Some linkages on our micro servo leave at right angles to each other. Give them a compact lever with link points in four directions, 90° apart, each with a choice of radii between 5 and 11 mm. Links are 0.8 mm wire.

It pushes onto a 20-tooth spline, Ø3.9 and 0.2 deep, whose top is Z 0 and which runs down 3 mm; the top 0.5 mm is tapered. A screw of 1.7×4 mm, head Ø3×1.3, secures it from above. Keep clear of the case, which ends at Z −3.2.

Any one link may take the full stall torque of 0.177 N·m for some seconds, in either direction. The lever is used in damp and dry air and refitted by hand. We need 500,000 a year.

Four short arms serve the four directions. Each has 1 mm holes at 5.8, 8.0 and 10.2 mm, a choice of three within the range.

At the outer hole, stall pulls with 0.177 / 0.0102 = 17.4 N. At the hub's edge that is 127 N·mm on a section about 4.5 × 1.6 mm, or 23 MPa. PA6 yields at about 45 MPa when damp, so no filler is needed. The inner corners between the arms would concentrate this stress, and R1.0 blends round them off.

The spline socket is 2.3 mm deep and 0.01 mm tight a side, moulded on a splined core pin with a lead-in at its mouth. That leaves 1.2 mm of material over the output. A recess takes half of it for the screw's head, and a 1.9 mm hole clears the thread.

The model, in build123d:

```python
"""Cross horn, drawn upside down: the arms' outer face is z = 0 and the hub points to +Z. The spline's top, the brief's Z 0, is at z = 1.2."""

import math
from build123d import *

LEAD_IN = 0.1
SPLINE_D = 3.9
SPLINE_NOSE = 0.4
SPLINE_TEETH, SPLINE_DEPTH = 20, 0.2
HUB_D, HUB_H, ARM_T, ARM_EDGE = 5.8, 3.5, 1.6, 0.35
SOCKET_DEPTH, SOCKET_GRIP = 2.3, 0.01  # tight a side on the 20-tooth spline: it pushes on with about 15 N
HORN_HOLE_D, HORN_RECESS_D, HORN_RECESS_DEPTH = 1.9, 3.4, 0.6
LINK_D, LINK_PITCH, LINK_FIRST = 1.0, 2.2, 4.4  # link holes
CROSS_REACH = 10.2
TIP_R = 1.9
CROSS_ROOT_R = 2.4
CROSS_BLEND = 1.0
HUB_EDGE = 0.25


def level(z):
    return Plane.XY.offset(z)


def polar(r, degrees):
    return r * math.cos(math.radians(degrees)), r * math.sin(math.radians(degrees))


def edges_at(part, z):
    return part.edges().filter_by(lambda e: abs(e.bounding_box().min.Z - z) < 1e-4 and abs(e.bounding_box().max.Z - z) < 1e-4)


def rim_at(part, z):
    """The outer edges of the largest level face at that height."""
    return part.faces().filter_by(Plane.XY).filter_by_position(Axis.Z, z - 1e-4, z + 1e-4).sort_by(SortBy.AREA)[-1].outer_wire().edges()


def spline_outline(z, play=0.0):
    step, tip, root = 360 / SPLINE_TEETH, SPLINE_D / 2 + play, SPLINE_D / 2 - SPLINE_DEPTH + play
    tooth = [(root, -0.4), (tip, -0.12), (tip, 0.12), (root, 0.4)]
    with BuildSketch(level(z)) as outline:
        Polygon(*[polar(r, (k + part) * step) for k in range(SPLINE_TEETH) for r, part in tooth], align=None)
    return outline.sketch


def arms_outline(count, reach, root_r):
    """Tapered arms with round tips, the first along +X."""
    lean = math.degrees(math.acos((root_r - TIP_R) / reach))
    root, tip = polar(root_r, lean), polar(TIP_R, lean)
    with BuildSketch() as arm:
        with BuildLine():
            Line(root, (reach + tip[0], tip[1]))
            ThreePointArc((reach + tip[0], tip[1]), (reach + TIP_R, 0), (reach + tip[0], -tip[1]))
            Line((reach + tip[0], -tip[1]), (root[0], -root[1]))
            ThreePointArc((root[0], -root[1]), (-root_r, 0), root)
        make_face()
    with BuildSketch(level(ARM_T / 2)) as arms:
        with PolarLocations(0, count):
            add(arm.sketch)
        if count > 2:
            fillet(arms.vertices().filter_by(lambda v: math.hypot(v.X, v.Y) < HUB_D), CROSS_BLEND)
    return arms.sketch


def link_holes(count, reach):
    steps = int((reach - LINK_FIRST) / LINK_PITCH) + 1
    return [polar(reach - k * LINK_PITCH, 360 / count * n) for n in range(count) for k in range(steps)]


outline = arms_outline(4, CROSS_REACH, CROSS_ROOT_R)
links = link_holes(4, CROSS_REACH)
blend = False

with BuildPart() as part:
    extrude(outline, ARM_T / 2, both=True)
    fillet(rim_at(part, 0) + rim_at(part, ARM_T), ARM_EDGE)
    with BuildSketch(level(ARM_T / 2)):
        Circle(HUB_D / 2)
    extrude(amount=HUB_H - ARM_T / 2, taper=1)
    fillet(rim_at(part, HUB_H), HUB_EDGE)
    if blend:
        fillet(edges_at(part, ARM_T).sort_by(SortBy.LENGTH)[0], ARM_EDGE)
    extrude(spline_outline(HUB_H, -SOCKET_GRIP), -SOCKET_DEPTH, mode=Mode.SUBTRACT)
    with BuildSketch(level(HUB_H)):  # lead-in
        Circle(SPLINE_D / 2 + LEAD_IN)
    extrude(amount=-SPLINE_NOSE, taper=45, mode=Mode.SUBTRACT)
    with BuildSketch():
        Circle(HORN_RECESS_D / 2)
    extrude(amount=HORN_RECESS_DEPTH, taper=3, mode=Mode.SUBTRACT)
    Hole(HORN_HOLE_D / 2)
    with Locations(*links):
        Hole(LINK_D / 2)

result = part.part
```
